- Bottom plate of the short pedestal under a robot arm. It joins the pedestal's tube to the deck of a welding cell.
- Datum: the tube's axis, on the deck.
- Deck: flat, with four M10 threads at the corners of a 190 mm square centred on the axis. Cap screws with 16 mm heads go in from above.
- Tube: mild steel, 200 mm outside, 4 mm wall, standing square on the plate and welded to it all round.
- Load: an overturning moment of up to 430 Nm, in any direction. Tilt here is magnified at the torch, about 1 m away.
- Room on the deck: 250 × 250 mm.
- Fitters carry the pedestal by hand, in a shop with spatter and dust.
- 400 a year.

The plate must carry 430 Nm from a round tube to four corner screws and hardly bend. I make it 224 mm square, which leaves 11 mm of metal outside each 12 mm screw hole.

On the diagonal, one screw takes 430 / 0.269 = 1.6 kN, about 34 mm outside the tube. Across the 117 mm wide corner, 12 mm of S235 sees about 20 MPa. Stiffness matters more: the corner bends about 0.006 mm, and half the thickness would bend eight times as far.

A 150 mm hole in the middle takes out 1.7 kg and still leaves a 21 mm ledge inside the tube.

The outline and all holes are laser cut from plate in one setting. The outer edge, with 6 mm corners, and the large hole get 0.5 mm chamfers on both faces, because hands and paint meet them. The plate is coated after welding.

The model, in CadQuery:

```python
"""Pedestal foot."""

import cadquery as cq

HAND_EDGE = 0.5  # chamfer on painted edges that a hand meets
FOOT_W, FOOT_T, FOOT_R, FOOT_HOLE, ANCHOR_PITCH, ANCHOR_HOLE = 224, 12, 6, 150, 190, 12

foot = (
    cq.Workplane("XY")
    .box(FOOT_W, FOOT_W, FOOT_T, centered=(True, True, False))
    .edges("|Z")
    .fillet(FOOT_R)
    .faces(">Z")
    .workplane()
    .hole(FOOT_HOLE)
    .faces("<Z or >Z")
    .edges()
    .chamfer(HAND_EDGE)
    .faces(">Z")
    .workplane()
    .rarray(ANCHOR_PITCH, ANCHOR_PITCH, 2, 2)
    .hole(ANCHOR_HOLE)
)

result = foot
```
